- Carries steering motion from the drop arm to the right-hand knuckle of a tow tractor.
- With the wheels straight, the two ball centres are 528 mm apart, level, on a line square across the tractor.
- A bought rod end sits at each ball. Its M16 stud is threaded from 26 to 66 mm from the ball's centre, and a lock nut 8 mm thick goes on it.
- The steering gives 1,134 Nm at most on an arm of 209.5 mm. At full left lock the arm stands 36° off and the link 7° askew, so the link sees up to 7.5 kN, push or pull.
- Its length must be adjustable when the steering is set.
- It hangs under the frame in spray, salt and stones.
- 150 a year.

A straight round bar with a thread in each end does this job. Bright C45 bar is already true to size, so the lathe only faces it and taps M16.

The bar is 448 mm long, so each end lies 40 mm from its ball. That leaves room for the lock nut and puts 26 mm of stud into the bar, over one and a half diameters. The threads are 36 mm deep, so the stud never bottoms: the lock nut reaches the end of its thread first, after 6 mm of shortening at each end. Both are right-handed, so the length is set by turning a rod end with its ball bolt out.

The thread sets the diameter. At 26 mm there are 5 mm of wall round M16, and 7.5 kN makes only 23 MPa there. Buckling is far off, at about 167 kN. Zinc plating protects bar and threads against spray.

The part in build123d (millimetres):

```python
"""Drag link, drawn upright: z runs along it, from midway between the two balls."""

import math
from build123d import *

CUT, VIA = Mode.SUBTRACT, "via"
WHEELBASE = 1600
FRONT_R = 290
KINGPIN_Y = 440
CASTER = 2
ARM_T, BALL_W, BALL_SPACER = 20, 21, 6
DRAG_ARM = (225, 3)
SECTOR = (1165, 100)


def turned(profile, place=Location(), arc=360, mode=Mode.ADD):
    """Revolves (radius, z) points about the z axis of place. A point marked VIA lies on an arc between its neighbours."""
    with BuildSketch(Plane(place * Rot(0, 0, -arc / 2 * (arc < 360)) * Rot(90, 0, 0))) as sketch:
        with BuildLine():
            for a, b, c in zip(profile, [*profile[1:], *profile[:1]], [*profile[2:], *profile[:2]]):
                if VIA in b:
                    ThreePointArc(a, b[:2], c)
                elif VIA not in a and a != b:
                    Line(a, b)
        make_face()
    revolve(sketch.sketch, Axis(place), arc, mode=mode)


def pegs(seats, d, z0, z1, mode=Mode.ADD):
    with Locations(*[seat * Pos(0, 0, (z0 + z1) / 2) for seat in seats]):
        Cylinder(d / 2, abs(z1 - z0), mode=mode)


def peg(d, z0, z1, mode=Mode.ADD):
    pegs([Location()], d, z0, z1, mode)


PITCH = {3: 0.5, 4: 0.7, 5: 0.8, 6: 1, 8: 1.25, 10: 1.5, 12: 1.75, 16: 2, 20: 2.5}
TAP_DRILL = {3: 2.5, 4: 3.3, 5: 4.2, 6: 5, 8: 6.8, 10: 8.5, 12: 10.2, 16: 14, 20: 17.5}


def tapped(seats, d, depth):
    """Blind threads down to depth, drilled three pitches further."""
    r, end = TAP_DRILL[d] / 2, depth + 3 * PITCH[d]
    for seat in seats:
        turned([(0, 0), (d / 2, 0), (d / 2, -depth), (r, -depth), (r, -end), (0, -end - r / math.tan(math.radians(59)))], seat, mode=CUT)


sin, cos, tan = (lambda a, f=f: f(math.radians(a)) for f in (math.sin, math.cos, math.tan))
AXLE = Pos(WHEELBASE, 0, FRONT_R) * Rot(0, -CASTER, 0) * Pos(-WHEELBASE, 0, -FRONT_R)  # the steering axle's sizes count as if it stood level
FLIP = Rot(180, 0, 0)


def arm_end(s, arm, z):
    return (AXLE * Pos(WHEELBASE - arm[0] * cos(arm[1]), s * (KINGPIN_Y - arm[0] * sin(arm[1])), z)).position


BALL_OFF = ARM_T / 2 + BALL_SPACER + BALL_W / 2
DRAG_BALLS = [arm_end(-1, DRAG_ARM, FRONT_R + BALL_OFF)]
DRAG_BALLS.append(Vector(DRAG_BALLS[0].X, SECTOR[1], DRAG_BALLS[0].Z))
balls = DRAG_BALLS

half = (balls[1] - balls[0]).length / 2 - 40
with BuildPart() as part:
    peg(26, -half, half)
    tapped([Pos(0, 0, half), FLIP * Pos(0, 0, half)], 16, 36)

result = part.part
```
